One part is to do two jobs in a robot joint: draw heat from the board below it, and steady a turning cable tube whose angle is read just above.

Datum: your part's underside and the tube's axis; 0° points to the side port.

- Three posts with M3 studs at radius 29.5, at 60°, 180° and 300°, clamp it from both sides. They may lie 0.3 mm off true to the tube.
- Tube bearing: 10 x 15 x 4, with a 0.8 mm flange on its upper end.
- Read head: two M2.5 screws, 18 mm out along 240° and 7.5 mm to either side, reach 3 mm into your part.
- Its socket, 2 x 10 mm, rises from below at radius 24.5, 240°.
- Solenoid: 12 mm across, radius 28.5, 120°.
- Plugs: x above 16.5, y within ±21.
- Housing bore: 69 mm.
- Board: 0.5 mm below your part, which stands on washers at the posts; a thermal pad fills the gap.

Loads are light; the board reaches 85 °C. 12,000 a year.

The bearing has to follow the tube, not the posts. So the post holes are 3.8 mm for 3 mm studs: the plate floats 0.4 mm each way until the tube has centred it, and is then clamped. At 68 mm across it keeps 0.5 mm to the housing, more than it can float.

Aluminium 5052-H32 carries heat well and stamps without cracking. It is 3 mm thick, which gives the M2.5 screws over six turns of thread and the bearing most of its width as a seat.

The press cuts the outline: a notch toward the port for the plugs, and two more that clear solenoid and socket by 1 mm, all with 2 mm corners, which leave 0.6 mm at the socket's own corners. The plug notch starts at x = 15. If it started at x = 16.5, right at the plugs, its corners would reach 0.6 mm into them, before any float; from x = 15 it leaves the plugs 0.46 mm at the corners, more than the plate floats. A punched hole isn't true enough for a bearing, so that seat is finished afterwards to 14.99 mm, a light press fit, with a small lead-in on top. The bearing's flange rests on the upper face. At 85 °C the aluminium outgrows the steel ring by about 0.011 mm, which uses up the 0.01 mm of the press fit, so the ring goes in with a thin film of retaining compound, which keeps it from creeping. Ring and seat are degreased first; the film is brushed on the ring's outside, so that the excess stays up in the lead-in, away from the balls, and it cures before the plate is fitted.

The model, in CadQuery:

```python
"""Small heat plate."""

import math
import cadquery as cq

TIGHT = 0.005  # a pressed bearing's interference a side: k5 shafts and N6 bores, up to a shoulder or flange
COIL_R = 6
HEAT_PLATE = 3
HEAD_SCREWS = (4, 7.5)
HEAD_PINS = 10.5
HEAD_PITCH = 2
FLOAT_HOLE = 3.8


class SMALL:
    """The small joint's sizes that shape this plate: radii, and angles from the side port."""

    r = 38
    posts, post_r = (60, 180, 300), 29.5
    steady = (10, 15, 4)  # the tube's bearing: bore, outside, width
    pin_r, pin_at = 28.5, 120  # the solenoid, over the brake pin
    board_r, socket_row = 33.5, 22.5
    disc_r, head_at = 14, 240  # the encoder's disc and its read head


def sin(a):
    return math.sin(math.radians(a))


def cos(a):
    return math.cos(math.radians(a))


def polar(r, a):
    return (r * cos(a), r * sin(a))


def at_head(s, out, across):
    """A point of the read head: out from the disc's rim, and across."""
    x, y = polar(s.disc_r + out, s.head_at)
    dx, dy = polar(across, s.head_at + 90)
    return (x + dx, y + dy)


def head_screws(s):
    return [at_head(s, HEAD_SCREWS[0], side * HEAD_SCREWS[1]) for side in (-1, 1)]


def notch(s, start, width, angle, thickness):
    """A cutter that runs outward from the radius start, at this angle."""
    return (
        cq.Workplane("XY")
        .box(s.r, width, thickness, centered=(False, True, False))
        .translate((start, 0, 0))
        .rotate((0, 0, 0), (0, 0, 1), angle)
    )


def board_plate(s, r, thickness, screw_hole, corner):
    """The heat plate's outline and holes, cut away for the plugs, the solenoid and the read head's socket."""
    plug_width = 2 * (s.post_r * sin(min(s.posts)) - 4)
    return (
        cq.Workplane("XY")
        .circle(r)
        .extrude(thickness)
        # 1.5 short of the plugs, so that the rounded corners clear them too
        .cut(notch(s, s.socket_row - 7.5, plug_width, 0, thickness))
        .cut(notch(s, s.pin_r - COIL_R - 1, 2 * COIL_R + 2, s.pin_at, thickness))
        .cut(notch(s, s.disc_r + HEAD_PINS - 2, 4 * HEAD_PITCH + 4, s.head_at, thickness))
        .edges("|Z")
        .fillet(corner)
        .faces(">Z")
        .workplane(origin=(0, 0, 0))
        .pushPoints([polar(s.post_r, a) for a in s.posts])
        .hole(FLOAT_HOLE)
        .pushPoints(head_screws(s))
        .hole(screw_hole)
    )


s = SMALL

# The bearing's ring is pressed in with retaining compound, since the hot plate outgrows the press fit.
result = (
    board_plate(s, s.board_r + 0.5, HEAT_PLATE, 2.5, 2)
    .faces(">Z")
    .workplane(origin=(0, 0, 0))
    .pushPoints([(0, 0)])
    .cskHole(s.steady[1] - 2 * TIGHT, s.steady[1] + 0.6, 90)
)
```
